- One of two bearers on a rover's deck to which users bolt instruments with M6 screws, wherever they need them.
- Load: up to 400 N down, if a 40 kg payload stands over one bearer, and about as much upward when the rover is lifted by both.
- Datum: rover's middle, on the deck's top; y rearward. The bearer's centreline is x 240.
- The deck here is flat from y −442 to 488 and from x 222 (a lid's edge) to x 285, and backed by a flange but for the last 22 mm at each end.
- Five angle brackets, 25 wide, hold it by M6 screws 15 mm above the deck: on the outer side at y −340, 0 and 340, on the inner side at ±340.
- Outdoors, with mud; users change fittings with an Allen key.
- Ten a year.

Drilled holes would fix the spacing for users whose instruments differ. A 30 × 30 mm slotted profile takes M6 slot nuts anywhere along its top, and is sold by the metre; the shop only saws and anodises it.

The brackets' screws sit 15 mm up, which is the middle of the side slot, so they use the same nuts and the rail needs no holes at all.

It lies on the deck over its full length, so payload weight goes straight down and doesn't bend it. Only lifting does, between brackets 340 mm apart. The length of 810 mm reaches past the end brackets and stays clear of the deck's ends. Both ends are open, so nuts can be slid into the top slot later.

The model, in CadQuery:

```python
"""Rail. Drawn with its length along z and its middle at the origin; on the rover it lies along y,
with its middle at y -15 and 15 mm above the deck, so its ends are at y -420 and 390."""

import cadquery as cq

RAIL = 30
RAIL_L = 810
SLOT_W, SLOT_LIP, SLOT_ROOM, RAIL_CORE, RAIL_BORE = 8.2, 2.2, 16.5, 12, 6.8  # 30 x 30 profile, slot 8


def mirrored(half):
    """An outline from its half at positive x."""
    return [*half, *((-x, y) for x, y in reversed(half) if x)]


lip, core = RAIL / 2 - SLOT_LIP, RAIL_CORE / 2
slot = [(SLOT_W / 2, RAIL / 2 + 1), (SLOT_W / 2, lip), (SLOT_ROOM / 2, lip), (SLOT_ROOM / 2, SLOT_ROOM / 2 + 1.5), (core - 1.5, core)]
slot_cutter = cq.Workplane("XY").polyline(mirrored(slot[::-1])).close().extrude(RAIL_L / 2, both=True)

rail = (
    cq.Workplane("XY")
    .box(RAIL, RAIL, RAIL_L)
    .edges("|Z")
    .fillet(2)
    .faces(">Z")
    .workplane(origin=(0, 0, 0))
    .hole(RAIL_BORE)
)
for angle in (0, 90, 180, 270):
    rail = rail.cut(slot_cutter.rotate((0, 0, 0), (0, 0, 1), angle))

result = rail
```
